The upper front of a warehouse robot needs one face for its sensors and controls; 500 a year. Sizes run from the robot's centre and the floor. It closes the body between 101 and 227 mm height, flush with side walls 318 mm out, corners of R125 and a nose at 468 mm. A laser scanner, 60 mm wide, rises from below at 424 mm ahead and needs a free view forward and to both sides from 173 to 217 mm. Above that view the deck closes the body instead: its 3 mm lip, set 3 mm inside the face of the walls, comes down to 217 mm. The side panels' front edges slant from 308 mm ahead at 121 high to 265 mm ahead at 227 high. Panel holes: stop button 22.3 mm, 146 right and 141 high, its head 39 mm tall; two buttons 16.2 mm, 112 left, 151 and 124 high; two round sensors of 34 mm with 24 mm threads, 66 each side, 146 high; a 12 mm socket, 136 left, 138 high; a 24 × 20 mm window in the middle, 153 high. Each corner also takes an M5 screw, 325 ahead and 111 high, and an 8 mm hole for a light's lead, 380 ahead and 141 high. Nothing may pass the bumper, which runs 7 mm outside the walls and is foremost in the middle, 475 mm ahead.

A deep slot, pockets at three depths and a curved face would take many glued pieces of sheet. One ABS moulding joins them and repeats every position.

Nearly everything opens forward, so the mould pulls that way. Walls are 3 mm, with draft of 0.7° or more and inside radii of 1.5 mm at most wall joints. The scanner's 66 mm hole lies across the pull and needs one slide. Four screw and lead holes in the corners face sideways, and are drilled in a jig instead.

The slot reaches back to 375 mm, behind the scanner, and runs out to both sides. Seventeen small ribs on its rear wall trap stray light.

The stop button's pocket has its floor at 414 mm, so the 39 mm head ends at 453. The bumper curves back to 457 mm at the button's middle, and further beyond it, but stays at least 1 mm ahead of the head all across. With the floor at 433 mm the head would end at 472, behind the bumper's foremost point, yet pass the bumper at the button by up to 18 mm, and a post could strike the head first. The pocket is 100 mm wide, so that fingers reach both sides of the head to release it, but only 44 mm high, since the slot above and the fascia's lower edge leave no room for more. The designer of the controls is asked for a shorter switch: the present one reaches 47 mm behind the floor and would end at 367 mm, where the front caster's pad swings out to 369. One that reaches 40 mm at most ends at 374 and clears it. The two buttons and the socket sit at 418 mm, out of reach of knocks. The round sensors have shallow seats at 461 mm.

CAD program (FreeCAD, mm):

```python
"""Fascia. The front faces -x and the right side +y; z runs up from the floor."""

import math
import FreeCAD as App
import Part
from FreeCAD import Vector


def sin(degrees):
    return math.sin(math.radians(degrees))


def cos(degrees):
    return math.cos(math.radians(degrees))


def tan(degrees):
    return math.tan(math.radians(degrees))


SIDES = (-1, 1)  # left, right
LENGTH = 950
WIDTH = 650
HEIGHT = 265
PROUD = 7  # the bumper stands out from the walls
NOSE_X, SIDE_Y = LENGTH / 2 - PROUD, WIDTH / 2 - PROUD
CORNER_R, END_ANGLE = 125, 23
LAND = 4  # straight between the corner and the end arc
END_R = (SIDE_Y - LAND * cos(END_ANGLE) - CORNER_R * (1 - sin(END_ANGLE))) / sin(END_ANGLE)
END_X = END_R - NOSE_X  # centre of the front arc
CORNER_X, CORNER_Y = (END_R - CORNER_R) * cos(END_ANGLE) - LAND * sin(END_ANGLE) - END_X, SIDE_Y - CORNER_R
WALL, SEAM = 3, 0.5  # SEAM: the gap below the fascia and round the deck's lip, and half the gap to the side panels
SKIRT_TOP = 101
STRIPE_TOP = 121
PANEL_TOP = 227
RAIL_LAP = 12  # height of the room for the deck's lip
STRIPE_Z = (SKIRT_TOP + STRIPE_TOP) / 2
STRIPE_SCREW_ANGLE = 80
SLANT_LOW_X = 308
SLANT_TOP_X = 265
MOULD_DRAFT = 0.7
MOULD_R = WALL / 2
SLOT_LOW, SLOT_TOP, SLOT_BACK_X, SLOT_END_X, SLOT_Y, SLOT_R = 173, 217, -375, -335, 290, 25
SLOT_RIBS, SLOT_RIB_PITCH = 17, 11
POCKET_Y, POCKET_W, POCKET_Z, POCKET_H, POCKET_X = -153, 118, 138.5, 62, -418
FRONT_BUTTONS = [(-112, 151), (-112, 124)]
PORT_AT, PORT_D = (-136, 138), 12
STOP_AT, STOP_POCKET_W, STOP_POCKET_H, STOP_X = (146, 141), 100, 44, -414  # so deep that the head stays behind the bumper
SONARS, SONAR_D, SONAR_THREAD, SONAR_X = [(-66, 146), (66, 146)], 34, 24, -461
TOF_Z, TOF_W, TOF_H = 153, 24, 20
NOSE_SEAM_Y, NOSE_SEAM_W, NOSE_SEAM_DEEP = (-90, 90), 1, 0.5  # a fine seam under the sensors
SCANNER_X = -424
SCANNER_HOLE = 66
LIGHT_ANGLE = 52
LIGHT_LEAD_Z, LIGHT_LEAD_D = 141, 8
STOP_HOLE, BUTTON_HOLE = 22.3, 16.2  # IEC 60947-5-1 panel holes


def half_plan(inset=0.0, splay=0.0):
    """Front half of the body's outline, inset from the wall; the sides open by splay."""
    end_r, corner_r, last = END_R - inset, CORNER_R - inset, 90 - splay
    nose = Vector(END_X - end_r * cos(END_ANGLE), -end_r * sin(END_ANGLE), 0)
    start, middle, side = [Vector(-CORNER_X - corner_r * cos(a), -CORNER_Y - corner_r * sin(a), 0) for a in (END_ANGLE, 55, last)]
    seam = Vector(0, side.y + side.x * tan(splay), 0)
    nose_2, start_2, middle_2, side_2, seam_2 = [Vector(p.x, -p.y, 0) for p in (nose, start, middle, side, seam)]
    outline = [
        Part.Arc(nose_2, Vector(END_X - end_r, 0, 0), nose),
        Part.LineSegment(nose, start),
        Part.Arc(start, middle, side),
        Part.LineSegment(side, seam),
        Part.LineSegment(seam, seam_2),
        Part.LineSegment(seam_2, side_2),
        Part.Arc(side_2, middle_2, start_2),
        Part.LineSegment(start_2, nose_2),
    ]
    return Part.Face(Part.Wire([c.toShape() for c in outline]))


def polygon(points):
    return Part.Face(Part.makePolygon(points + points[:1]))


def prism(sketch, low, top):
    return sketch.translated(Vector(0, 0, low)).extrude(Vector(0, 0, top - low))


def on_corner(angle, z, side):
    """Place on a front corner of the wall, angle round from the long axis, and the direction out of the wall."""
    out = Vector(-cos(angle), side * sin(angle), 0)
    return Vector(-CORNER_X, side * CORNER_Y, z) + out * CORNER_R, out


def rounded(x, at, width, height, r):
    """Upright outline across the long axis, with round corners or, if r is half the height, round ends."""
    a, b = width / 2 - r, height / 2 - r
    if b > 0.001:
        corners = [(a, b, 0), (-a, b, 90), (-a, -b, 180), (a, -b, 270)]
    else:
        corners = [(a, 0, -90), (-a, 0, 90)]
    sweep = 360 / len(corners)
    arcs = [[Vector(x, at[0] + u + r * cos(t + d), at[1] + v + r * sin(t + d)) for d in (0, sweep / 2, sweep)] for u, v, t in corners]
    edges = []
    for arc, following in zip(arcs, arcs[1:] + arcs[:1]):
        edges.append(Part.Arc(*arc).toShape())
        edges.append(Part.LineSegment(arc[2], following[0]).toShape())
    return Part.Wire(edges)


def flared(x, at, width, height, r, depth, draft):
    """Rounded block from x to the front, opening by draft."""
    grow = depth * tan(draft)
    floor = rounded(x, at, width, height, r)
    mouth = rounded(x - depth, at, width + 2 * grow, height + 2 * grow, r + grow)
    return Part.makeLoft([floor, mouth], True, True)


def scanner_slot(wall):
    """Room of the scanner's slot, grown by wall."""
    flare = (SLOT_END_X - SLOT_BACK_X) * tan(3)
    back_x, back_y = SLOT_BACK_X + wall, SLOT_Y - flare - wall
    rear_x, rear_y = 2 * SLOT_END_X - SLOT_BACK_X + wall, SLOT_Y + flare - wall
    back = prism(polygon([Vector(back_x, back_y, 0), Vector(back_x, -back_y, 0), Vector(rear_x, -rear_y, 0), Vector(rear_x, rear_y, 0)]), 0, HEIGHT)
    back = back.makeFillet(SLOT_R - wall, [e for e in back.Edges if e.BoundBox.ZLength > 1 and e.CenterOfMass.x < back_x + 1])

    mouth, end = -LENGTH / 2, SLOT_END_X + wall
    rise = (end - mouth) * tan(MOULD_DRAFT)
    profile = [(mouth, SLOT_LOW - wall), (end, SLOT_LOW - wall + rise), (end, SLOT_TOP + wall - rise), (mouth, SLOT_TOP + wall)]
    room = polygon([Vector(x, -WIDTH / 2, z) for x, z in profile]).extrude(Vector(0, WIDTH, 0))
    room = room.cut(back)
    corners = [e for e in room.Edges if e.CenterOfMass.x > SLOT_BACK_X - 1]
    room = room.makeFillet(MOULD_R + wall, [e for e in corners if e.BoundBox.ZLength < 1 or e.CenterOfMass.x > end - 1 and abs(e.CenterOfMass.y) < SIDE_Y])
    if not wall:
        ribs = []  # ribs that trap stray light behind the scanner
        for i in range(SLOT_RIBS):
            y = (i - (SLOT_RIBS - 1) / 2) * SLOT_RIB_PITCH
            rib = polygon([Vector(SLOT_BACK_X + u, y + v, 0) for u, v in ((1, -1.6), (1, 1.6), (-WALL, 0.6), (-WALL, -0.6))])
            ribs.append(prism(rib, SLOT_LOW - WALL, SLOT_LOW - WALL + SLOT_TOP))
        room = room.cut(ribs)
    return room


def fascia_pockets(wall):
    """Button pocket, stop button's pocket and the seats of the two round sensors, grown by wall."""
    pocket = flared(POCKET_X + wall, (POCKET_Y, POCKET_Z), POCKET_W - 1 + 2 * wall, POCKET_H - 1 + 2 * wall, 5 + wall,
                    POCKET_X + LENGTH / 2 + wall, MOULD_DRAFT)
    # fingers reach both sides of the head
    stop = flared(STOP_X + wall, STOP_AT, STOP_POCKET_W + 2 * wall, STOP_POCKET_H + 2 * wall, STOP_POCKET_H / 2 + wall,
                  STOP_X + LENGTH / 2 + wall, 1)
    pockets = []
    for block, x in ((pocket, POCKET_X + wall), (stop, STOP_X + wall)):
        pockets.append(block.makeFillet(MOULD_R + wall, [e for e in block.Edges if e.CenterOfMass.x > x - 0.01]))  # the two deep ones
    for y, z in SONARS:
        r, depth = (SONAR_D + 1) / 2 + wall, SONAR_X + LENGTH / 2 + wall
        pockets.append(Part.makeCone(r, r + depth * tan(1), depth, Vector(SONAR_X + wall, y, z), Vector(-1, 0, 0)))
    return Part.makeCompound(pockets)


def nose_seam():
    low = STRIPE_TOP - NOSE_SEAM_W
    seam = Part.makeBox(CORNER_R / 2, NOSE_SEAM_Y[1] - NOSE_SEAM_Y[0], NOSE_SEAM_W, Vector(-NOSE_X - CORNER_R / 4, NOSE_SEAM_Y[0], low))
    return seam.cut(prism(half_plan(NOSE_SEAM_DEEP), 0, HEIGHT))


def fascia_openings():
    """All that is open to the front: slot, pockets, seam, the room for the deck's lip, and the holes."""
    room = Part.makeBox(NOSE_X, WIDTH, HEIGHT, Vector(SLOT_END_X - NOSE_X, -WIDTH / 2, SLOT_TOP - WALL - MOULD_R))
    room = room.cut(prism(half_plan(2 * WALL + SEAM), 0, 2 * HEIGHT))
    openings = [room, scanner_slot(0), fascia_pockets(0), nose_seam()]
    for x, places, d in ((POCKET_X, FRONT_BUTTONS, BUTTON_HOLE), (POCKET_X, [PORT_AT], PORT_D + 0.2), (STOP_X, [STOP_AT], STOP_HOLE), (SONAR_X, SONARS, SONAR_THREAD + 0.3)):
        for y, z in places:
            openings.append(Part.makeCylinder(d / 2, 2 * WALL, Vector(x + WALL, y, z), Vector(-1, 0, 0)))
    openings.append(flared(WALL + SEAM - NOSE_X, (0, TOF_Z), TOF_W, TOF_H, 2, PROUD, 2))
    return openings


def scanner_core():
    depth = SLOT_LOW - SKIRT_TOP + 50
    r = SCANNER_HOLE / 2
    return Part.makeCone(r + depth * tan(MOULD_DRAFT), r, depth, Vector(SCANNER_X, 0, SLOT_LOW + WALL - depth))


def fascia_holes():
    return [(on_corner(STRIPE_SCREW_ANGLE, STRIPE_Z, s), 5.5) for s in SIDES] + [(on_corner(LIGHT_ANGLE, LIGHT_LEAD_Z, s), LIGHT_LEAD_D) for s in SIDES]


def roots(room, plain):
    """The edges along which slot or pockets meet the inside of the wall; plain is the room without them."""
    shell = plain.Shells[0]
    found = []
    for e in room.Edges:
        if e.Degenerated or e.BoundBox.ZMin < 1 or e.BoundBox.ZMax > HEIGHT - 1:
            continue
        middle = e.valueAt((e.FirstParameter + e.LastParameter) / 2)
        if shell.distToShape(Part.Vertex(middle))[0] < 0.01:
            found.append(e)
    return found


def fascia_side():
    """Corners (x, z) of the fascia's rear edge, from below."""
    gap = 2 * SEAM
    return [(-SLANT_LOW_X - gap, SKIRT_TOP + SEAM), (-SLANT_LOW_X - gap, STRIPE_TOP), (-SLANT_TOP_X - gap, PANEL_TOP)]


drilled = True

plain = prism(half_plan(WALL, MOULD_DRAFT), 0, HEIGHT)
room = plain.cut(scanner_slot(WALL)).cut(fascia_pockets(WALL))
room = room.makeFillet(MOULD_R, [e for e in roots(room, plain) if not (e.isClosed() and e.CenterOfMass.x < SONAR_X + WALL)])  # all but the round sensors' low pads

# the deck's lip comes down over the slot's ceiling
lip_room = prism(half_plan(WALL, MOULD_DRAFT), SLOT_TOP - SEAM, SLOT_TOP - SEAM + RAIL_LAP)
lip_room = lip_room.cut(prism(half_plan(2 * WALL + SEAM, MOULD_DRAFT), 0, HEIGHT))

profile = [(-LENGTH, SKIRT_TOP + SEAM)] + fascia_side() + [(-LENGTH, PANEL_TOP)]
fascia = polygon([Vector(x, -WIDTH, z) for x, z in profile]).extrude(Vector(0, 2 * WIDTH, 0))
fascia = fascia.common(prism(half_plan(0, MOULD_DRAFT), 0, HEIGHT))
fascia = fascia.cut(room)
fascia = fascia.cut(lip_room)
for opening in fascia_openings():
    fascia = fascia.cut(opening)
fascia = fascia.cut(scanner_core())
for (place, out), d in fascia_holes() if drilled else ():
    fascia = fascia.cut(Part.makeCylinder(d / 2, 4 * WALL, place - out * (2 * WALL), out))

result = fascia.removeSplitter()
Part.show(result)
```
